This piece joins a flash drive to the front of its carrier, and guides both into the bay. We need 400,000 a year.

Datum: x and z from the drive's middle, y from the carrier's front face. The drive is 76 wide and 7.5 high and starts at y = 17. It has M2 threads in both sides at y = 29 and 101, z = 0.

The carrier's front part ends at y = 14. It has two 2.5 mm studs at x = ±26.5, to be spun over behind this piece, and two 2.4 mm light guides pass through to the drive at x = 3 and 11.

The bay's walls are 80.2 apart. Guides stand 2.5 in from them and leave at least 7.8 of height. Nothing may stand out at the sides. Unplugging pulls with about 30 N at the drive's card edge, whose middle is at x = 24. The air is dry, and the piece is slid in many times.

A strip folded to a U does the whole job: its web meets the front part and its legs hold the drive. I choose galvanised steel from a progressive die, which suits 400,000 a year.

The sheet is 1.5 mm because the M2 countersunk heads are 1.24 mm deep and must sink flush. Inside, the U is 76.3 mm wide, 0.15 mm a side over the drive. Outside it is 79.3 mm, which leaves 0.45 mm to each bay wall. The strip is 7.5 mm high, like the drive, and its edges run in the guides.

When the drive is unplugged, the leg nearer the card edge takes 30 x 62.9 / 77.8 = 24 N, 12.4 mm outside a stud. At the stud's hole 4.9 mm of strip is left: 24 x 12.4 / (4.9 x 1.5² / 6) = 162 MPa, below the 250 MPa or so at which this steel usually yields.

The legs' ends are bevelled by 1.5 mm over 4 mm, to find the guides. Four 2.6 mm holes in the web pass the studs and light guides.

The model, in CadQuery:

```python
"""Carrier frame."""

import cadquery as cq

DRIVE_W = 76
DRIVE_H = 7.5
DRIVE_SCREWS = (29, 101)
FRAME_T = 1.5
FRAME_Y = 14
FRAME_END = 111
FRAME_X = DRIVE_W / 2 + 0.15 + FRAME_T  # outside of its legs
STUD_X = 26.5
STUD_D = 2.5
LAMPS = (3, 11)
BOTH = (-1, 1)


def block(x, y, r):
    """Block from depth y to the frame's end, x to either side, its front corners rounded."""
    return (
        cq.Workplane("XY", origin=(0, y, 0))
        .box(2 * x, FRAME_END - y, DRIVE_H, centered=(True, False, True))
        .edges("|Z and <Y")
        .fillet(r)
    )


z = DRIVE_H / 2
frame = block(FRAME_X, FRAME_Y, 1.8 + FRAME_T).cut(
    block(FRAME_X - FRAME_T, FRAME_Y + FRAME_T, 1.8)
)

for s in BOTH:  # lead-in
    frame = frame.cut(
        cq.Workplane("YZ")
        .polyline([(FRAME_END - 4, s * z), (FRAME_END, s * z), (FRAME_END, s * (z - 1.5))])
        .close()
        .extrude(DRIVE_W, both=True)
    )

frame = frame.cut(
    cq.Workplane("XZ", origin=(0, FRAME_Y + FRAME_T, 0))
    .pushPoints([(x, 0) for x in (-STUD_X, *LAMPS, STUD_X)])
    .circle((STUD_D + 0.1) / 2)
    .extrude(FRAME_T)
)

for s in BOTH:
    leg = cq.Plane(origin=(s * FRAME_X, 0, 0), xDir=(0, 1, 0), normal=(s, 0, 0))
    frame = (
        frame.copyWorkplane(cq.Workplane(leg))
        .pushPoints([(y, 0) for y in DRIVE_SCREWS])
        .cskHole(2.4, 4.5, 90, depth=FRAME_T)
    )

result = frame
```
